An eight-pole alarm socket has to be mounted on the thick connector wall of an outdoor supply. This part carries it. Sizes count from the wall's outer face and the port's axis.

- Socket: bought, with a male M16 × 1.5 thread 8 mm long and a flange 22 mm across that seats on the outside.
- Wall: a nearly round window, 22.5 mm across, and M3 threads at (±13.5, ±16.5).
- Seal to the wall: a standard O-ring, 25 × 1.5 mm.
- Room: 19 mm to each side, 20.4 mm above and below.
- IP65, -40 to +50 °C, painted like the housing; 20,000 a year.

The socket's thread wants metal and more depth than a thin plate has. A die casting in aluminium A380 gives both, and takes the housing's conversion and powder coats.

The plate is 33 × 40 × 3.5 mm. A round pad, 21 mm across, reaches 3 mm into the wall's window, so the M16 thread runs through 6.5 mm, a little over four turns, without a thicker plate outside.

The O-ring lies in a groove cast into the back, 1.1 mm deep, which squeezes it by 27%. The groove's inner radius of 12.3 mm keeps it outside the window, and the four screw holes lie outside the ring, so none of them needs a seal. The holes are 3.4 mm and drilled. Edges have 3° of draft, and the groove's flanks slope as well, so that the casting leaves the die.

CAD program (CadQuery, mm):

```python
"""Signal plate."""

import cadquery as cq

PORT_FLANGE = 3.5
FLANGE_H = 40
SCREW_Z = 16.5
PLATE_W = 33
SIGNAL_SCREW_X = 13.5
SIGNAL_THREAD, PLATE_PAD, M3_CLEAR = 16, 3, 3.4  # M16 x 1.5

PLATE_SCREWS = [(x, z) for x in (-SIGNAL_SCREW_X, SIGNAL_SCREW_X) for z in (-SCREW_Z, SCREW_Z)]


def plate_casting():
    plate = (
        cq.Workplane("XZ")
        .rect(PLATE_W, FLANGE_H)
        .extrude(PORT_FLANGE, taper=3)
        .edges("not #Y")
        .fillet(2.5)
    )
    groove = (
        cq.Workplane("XY")
        .polyline([(12.3, 0), (14.6, 0), (14.5, -1.1), (12.4, -1.1)])
        .close()
        .revolve(360, (0, 0, 0), (0, 1, 0))
    )  # O-ring 25 x 1.5
    pad = cq.Workplane("XZ", origin=(0, PLATE_PAD, 0)).circle(21 / 2).extrude(PLATE_PAD, taper=-3)
    return plate.cut(groove).union(pad)


holes = (
    cq.Workplane("XZ", origin=(0, PLATE_PAD, 0))
    .circle(SIGNAL_THREAD / 2)
    .pushPoints(PLATE_SCREWS)
    .circle(M3_CLEAR / 2)
    .extrude(PORT_FLANGE + PLATE_PAD)
)

result = plate_casting().cut(holes)
```
